A robot joint has a wire bundle of 3.5 mm running through its axis. We need a liner that keeps the wires off two spinning gears and also carries the output's angle to a sensor at the far end.

Take zero at the floor of the keyway in the output disc. The keyway is 2.0 wide and runs from the axis out to 3.15 mm on one side. From 1.7 on, the disc has a 5.04 mm bore, and from 5.3 to 6.6 an O-ring of 5 × 1 mm in a 6.6 mm groove. The gears have 5.3 mm bores between 7.0 and 42.1 and turn at up to 5,400 rpm. A two-pole magnet ring, 5.04 mm inside and glued on, sits from 45.7 to 47.7, and a 5 × 8 × 2.5 ball bearing from 48.1 to 50.6. The cover's outer face is at 50.7.

The bearing alone sets the position along the axis. It is pushed in blind from the cover's end. Loads are only friction. 2,000 a year.

A magnet ring read from the side sits on this piece, so it should be non-magnetic: stainless 304, annealed after the last draw, because cold drawing makes it slightly magnetic. Tube drawn slightly over 5 mm, with a 4 mm bore, suits both neighbours; the 0.5 mm wall leaves about 0.15 mm a side to the spinning gears and clears the bundle. It is cut to 50.3 mm, ground centreless to grip in the ball bearing, and blackened.

The front end is milled away except for one tongue, 1.98 wide and 1.7 long, which fits the keyway in only one position. Its corners are broken by 0.2 to help it find the slot. The O-ring's grip takes up the 0.02 mm of play. Tongue and shoulder both stop 0.4 mm short in the disc, so the bearing alone places the magnet along the axis.

The tongue is turned to 4.6 mm outside, and behind it the tube tapers up to its full size at 2.6 mm, to lead it into the O-ring. But the milling leaves a shoulder 1.7 mm back, where the taper is already 4.87 mm across, and the squeezed O-ring is only 4.6 mm inside: a sharp edge there would stand 0.13 mm a side into the rubber and could cut it. So the shoulder's outer edge is rounded by 0.2 mm, which brings its face down to 4.5 mm. The tongue's tip enters the ring first, and its outer edge is rounded by 0.15 mm, because the tube can still lie that far off centre in the gears. The other milled edges are deburred.

The part in build123d (millimetres):

```python
"""Centre tube. Shields the user's wires from the two spinning gears and carries the output angle back to the sensor.
One tongue clocks it in the disc, and the O-ring's grip leaves it no lost motion.
The part's zero is the tongue's tip, 0.4 behind the keyway's floor, and z runs toward the cover.
Stations, such as TUBE_Z, count from the joint's mounting face, 4.3 in front of that floor; LENGTH is the whole joint's."""

from build123d import *

LENGTH = 59.5
BORE_D = 4
PRESS = 0.02  # interference of a press fit, and play of a close or bonded one
K5 = 0.008  # a journal's oversize in a ball bearing
EDGE = 0.2
FLANGE_Z = -4.5
TUBE_D = 5
TUBE_Z = 4.7
TUBE_NOSE_D = 4.6
TUBE_NOSE_L = 2.6
TUBE_KEY_W = 2
TUBE_KEY_L = 1.7
END_Z = FLANGE_Z + LENGTH


def contour(origin, *steps):
    """A turned contour as (radius, z) from the piece's front face, the station origin.
    A step is (diameter, from station, to station, chamfer at its front, chamfer at its rear); a bore's chamfers are negative."""
    points = []
    for d, start, end, front, rear in steps:
        a, b = start - origin, end - origin
        points += [(d / 2 - front, a), (d / 2, a + abs(front))] if front else [(d / 2, a)]
        points += [(d / 2, b - abs(rear)), (d / 2 - rear, b)] if rear else [(d / 2, b)]
    return [(round(r, 4), round(z, 4)) for r, z in points]


def section(outside, inside=None):
    """The half section between two contours, ready to revolve."""
    inside = inside or [(0, outside[0][1]), (0, outside[-1][1])]
    return Face(Wire.make_polygon([(r, 0, z) for r, z in outside + inside[::-1]]))


TUBE_OUT = [(TUBE_NOSE_D / 2, 0), *contour(TUBE_Z, (TUBE_D + K5, TUBE_Z + TUBE_NOSE_L, END_Z, 0, 0.15))]
TUBE_IN = contour(TUBE_Z, (BORE_D, TUBE_Z, END_Z, 0, -0.15))
TONGUE_W = TUBE_KEY_W - PRESS

TONGUE_ROOT = TUBE_KEY_L + 2 * EDGE  # the tongue is rooted in the tube behind the shoulder's round
TIP_ROUND = 0.15  # as far as the tube can lie off centre in the gears


def turned(outside, front_round=0):
    """A solid turned to this contour, with its seam opposite the tongue. The round keeps its front edge from cutting the O-ring."""
    with BuildPart() as piece:
        revolve(section(outside), Axis.Z)
        if front_round:
            fillet(piece.edges().group_by(Axis.Z)[0].sort_by(SortBy.LENGTH)[-1], front_round)
    return Rot(0, 0, 180) * piece.part


half = TONGUE_W / 2
flank = [(half - 2 * EDGE, -EDGE), (half, EDGE), (half, TONGUE_ROOT)]  # starts in front of the tip, which it only trims
(nose_r, _), (tube_r, taper_l) = TUBE_OUT[:2]
shoulder_r = nose_r + (tube_r - nose_r) * TUBE_KEY_L / taper_l
with BuildPart() as tongue:
    add(turned([(nose_r, 0), (nose_r, taper_l)], TIP_ROUND))
    with BuildSketch(Plane.YZ):
        Polygon(*flank, *[(-y, z) for y, z in flank[::-1]], align=None)
    extrude(amount=TUBE_D, mode=Mode.INTERSECT)
with BuildPart() as tube:
    add(turned([(shoulder_r, TUBE_KEY_L), *TUBE_OUT[1:]], EDGE))
    add(tongue.part)
    # the bore comes last, through tube and tongue at once
    add(turned([(BORE_D / 2, -EDGE), *TUBE_IN[1:]]), mode=Mode.SUBTRACT)

result = tube.part
```
